On a test stand, each of a car seat's two rails rests on one of these, which gives the seat its slope in the car. Two cross beams, 90 mm wide, carry it, with M10 threads 445 mm apart. Measured from the rear thread and the beams' top, the rail's underside must lie 34 mm high at 25 mm and 78 mm high at 420 mm. Lugs under the rail hang down against one side, with holes for M8 screws at 45 mm (18 high) and 400 mm (44 high); they are on the left of one rail and on the right of the other. Seat and sitter load each rail with about 620 N. 100 a year, indoors.

The slope is all in the outline, (78 - 34) / 395 or 6.4 degrees, so a flat plate on edge does the job. A laser cuts it from 20 mm 6061-T6, and another seat only needs another drawing.

At each end a foot, 10 mm high, reaches out over its beam, with an 11 mm hole drilled down through it for the M10 screw. The 20 mm thickness leaves 4.5 mm of metal on each side of that hole and carries the screw's 16 mm head.

The M8 threads go right through, so the lugs can be screwed on from either side and one part fits both rails.

A window takes out the middle and leaves bars about 12 mm high above and below. Even if the upper bar carried the rail's load alone over 255 mm, 620 x 0.255 / 8 = 20 N m gives 41 MPa, well within the alloy's strength. The wedge is painted.

The part in CadQuery (millimetres):

```python
"""Seat wedge, lying on its side: x runs forward, with the rear thread at x = -1915; y is the height above the beams' top, and z the thickness."""

import cadquery as cq

THICK = 20
BEARER_X = (-1470, -1915)
BEARER_CLEAR = 11  # M10 clearance
WEDGE_TAPS = [(-1870, 18), (-1515, 44)]  # seat screws
TAP_D = 8
WEDGE = [(-1940, 0), (-1445, 0), (-1445, 10), (-1495, 10), (-1495, 78), (-1890, 34), (-1890, 10), (-1940, 10)]  # (x, height); it gives the seat its slope in the car
WINDOW = [(-1790, 12), (-1535, 12), (-1535, 61), (-1790, 33)]
WINDOW_RADIUS = 5

# wedge plate with the seat screws' threads right through
wedge = cq.Workplane("XY").polyline(WEDGE).close().pushPoints(WEDGE_TAPS).circle(TAP_D / 2).extrude(THICK)

# window
window = cq.Sketch().polygon([*WINDOW, WINDOW[0]]).vertices().fillet(WINDOW_RADIUS)
wedge = wedge.cut(cq.Workplane("XY").placeSketch(window).extrude(THICK))

# bearer screws, down through the feet
bearer_holes = (
    cq.Workplane("XZ", origin=(0, 10, 0))
    .pushPoints([(x, THICK / 2) for x in BEARER_X])
    .circle(BEARER_CLEAR / 2)
    .extrude(12)
)

result = wedge.cut(bearer_holes)
```
